- One of 80 equal plates, in two stacks of 40 at 2.2 mm pitch, that give a processor's heat to air blown across them. Datum: the plate's centre, x along its length.
- Six copper pipes, 6 mm in diameter, pass through at x = ±15.7, ±26 and ±36.3, y = 0. The plate is pushed on along them and must grip, for heat as well as hold.
- Four 2.5 mm thread-forming screws come down into the stacks from a cover, two to each stack. They may fall at any of x = ±37.5, y = ±8.5.
- A 1.4 mm spring wire hooks into each end of the stack at x = 41.2, 6.8 mm off the middle line, and pulls toward the nearer long edge with about 14 N. Either long edge may face the fan.
- Room: 95 x 28 mm.
- 8 million a year.

Eight million a year means a progressive die and thin sheet: aluminium 3003-H14, 0.4 mm, soft enough to draw collars.

The plate is 91 x 26 mm. Each pipe hole has a drawn collar of 5.9 mm bore, 0.1 mm under the pipe, and 1.4 mm high. It grips without solder and fits within the 2.2 mm pitch, which leaves 1.8 mm for air.

The ends fold down to the next fin. Each end has two tongues, 2.4 mm wide, that enter 2.7 mm windows in the fin below and keep the stack in line.

Between the folds the end is notched into a channel for the wire. Slots 2.4 mm wide, slanting 25 degrees, undercut both sides of it, so the wire's pull draws it in and either edge can face the fan.

Four 2 mm pilot holes let the screws form their thread in the top fins of the stack. Each long edge also has a shallow recess.

CAD program (CadQuery, mm):

```python
"""Fin."""

import cadquery as cq

FIN_PITCH = 2.2
FIN_W, FIN_L, FIN_T = 91, 26, 0.4
FLANGE_L, LOCK_W, LOCK_H, LOCK_PLAY = 7, 2.4, 0.6, 0.15
RECESS_W, RECESS_DEPTH = 12, 1.5
CHANNEL_X, CHANNEL_R = 44, 8
NOTCH_X, NOTCH_Y, NOTCH_W, NOTCH_SLANT = 41, 6.3, 2.4, 25
COLLAR_BORE, COLLAR_H = 5.9, 1.4
PLATE_SCREW_X, PLATE_SCREW_Y = 37.5, 8.5
PILOT_D = 2
LEG_X = 15.7
LEG_PITCH = 10.3


def bent_strip(width, height, thickness, radius, length):
    """Sheet with both ends bent down, its top at z = thickness."""
    outer = (
        cq.Workplane("XY", origin=(0, 0, thickness - height))
        .box(width, length, height, centered=(True, True, False))
        .edges("|Y and >Z")
        .fillet(radius + thickness)
    )
    inner = (
        cq.Workplane("XY", origin=(0, 0, thickness - height))
        .box(width - 2 * thickness, length, height - thickness, centered=(True, True, False))
        .edges("|Y and >Z")
        .fillet(radius)
    )
    return outer.cut(inner)


PIPE_HOLES = [(side * (LEG_X + k * LEG_PITCH), 0) for side in (-1, 1) for k in range(3)]


def fin_notches(depth):
    """The wire channel at each end of a fin, with a hook to either side, and the recess in each long edge."""
    notches = (
        cq.Workplane("XY")
        .center(NOTCH_X + FIN_L / 4, 0)
        .rect(FIN_L / 2, FIN_L - 2 * FLANGE_L)
        .extrude(depth, both=True)
        .cut(cq.Workplane("XY").center(CHANNEL_X - CHANNEL_R, 0).circle(CHANNEL_R).extrude(depth, both=True))
    )
    for side in -1, 1:
        notches = notches.union(
            cq.Workplane("XY", origin=(NOTCH_X, side * NOTCH_Y, 0))
            .transformed(rotate=(0, 0, -side * NOTCH_SLANT))
            .center(FIN_L / 6 - NOTCH_W / 2, 0)
            .slot2D(FIN_L / 3, NOTCH_W)
            .extrude(depth, both=True)
        )
    recess = (
        cq.Workplane("XY", origin=(0, FIN_L / 2, 0))
        .polyline(
            [
                (-RECESS_W / 2 + RECESS_DEPTH, -RECESS_DEPTH),
                (RECESS_W / 2 - RECESS_DEPTH, -RECESS_DEPTH),
                (RECESS_W / 2 + RECESS_DEPTH, RECESS_DEPTH),
                (-RECESS_W / 2 - RECESS_DEPTH, RECESS_DEPTH),
            ]
        )
        .close()
        .extrude(depth, both=True)
    )
    return notches.union(notches.mirror("YZ")).union(recess).union(recess.mirror("XZ"))


lock_windows = (
    cq.Workplane("XY")
    .rarray(FIN_W, FIN_L - FLANGE_L, 2, 2)
    .rect(5 * FIN_T, LOCK_W + 2 * LOCK_PLAY)
    .extrude(FIN_T, both=True)
)

# each flange ends in a tongue, which a window of the fin below keeps in line
tongue_plane = cq.Workplane("YZ", origin=(0, 0, FIN_T - FIN_PITCH - LOCK_H / 2))
tongues = tongue_plane.rarray(FIN_L - FLANGE_L, 1, 2, 1).rect(LOCK_W, LOCK_H).extrude(FIN_W, both=True)
tongue_gaps = tongue_plane.rect(FIN_L, LOCK_H).extrude(FIN_W, both=True).cut(tongues)

pilot_holes = (
    cq.Workplane("XY")
    .rarray(2 * PLATE_SCREW_X, 2 * PLATE_SCREW_Y, 2, 2)
    .circle(PILOT_D / 2)
    .extrude(2 * FIN_PITCH, both=True)
)

r = (COLLAR_BORE + FIN_T) / 2
bend = 1.5 * FIN_T
collar = (
    cq.Workplane("XZ")
    .moveTo(r + 2 * FIN_T, 0)
    .lineTo(r + bend, 0)
    .tangentArcPoint((r - FIN_T / 2, FIN_T / 2 + bend), relative=False)
    .lineTo(r - FIN_T / 2, COLLAR_H)
    .lineTo(r + FIN_T / 2, COLLAR_H)
    .lineTo(r + FIN_T / 2, FIN_T / 2 + bend)
    .tangentArcPoint((r + bend, FIN_T), relative=False)
    .lineTo(r + 2 * FIN_T, FIN_T)
    .close()
    .revolve(360, (0, 0, 0), (0, 1, 0))
)
pipe_holes = cq.Workplane("XY").pushPoints(PIPE_HOLES).circle(r + 2 * FIN_T).extrude(2 * FIN_PITCH, both=True)

fin = (
    bent_strip(FIN_W, FIN_PITCH + LOCK_H, FIN_T, FIN_T, FIN_L)
    .cut(tongue_gaps)
    .cut(lock_windows)
    .cut(fin_notches(2 * FIN_PITCH))
    .cut(pilot_holes)
    .cut(pipe_holes)
)
for x, y in PIPE_HOLES:
    fin = fin.union(collar.translate((x, y, 0)))

result = fin
```
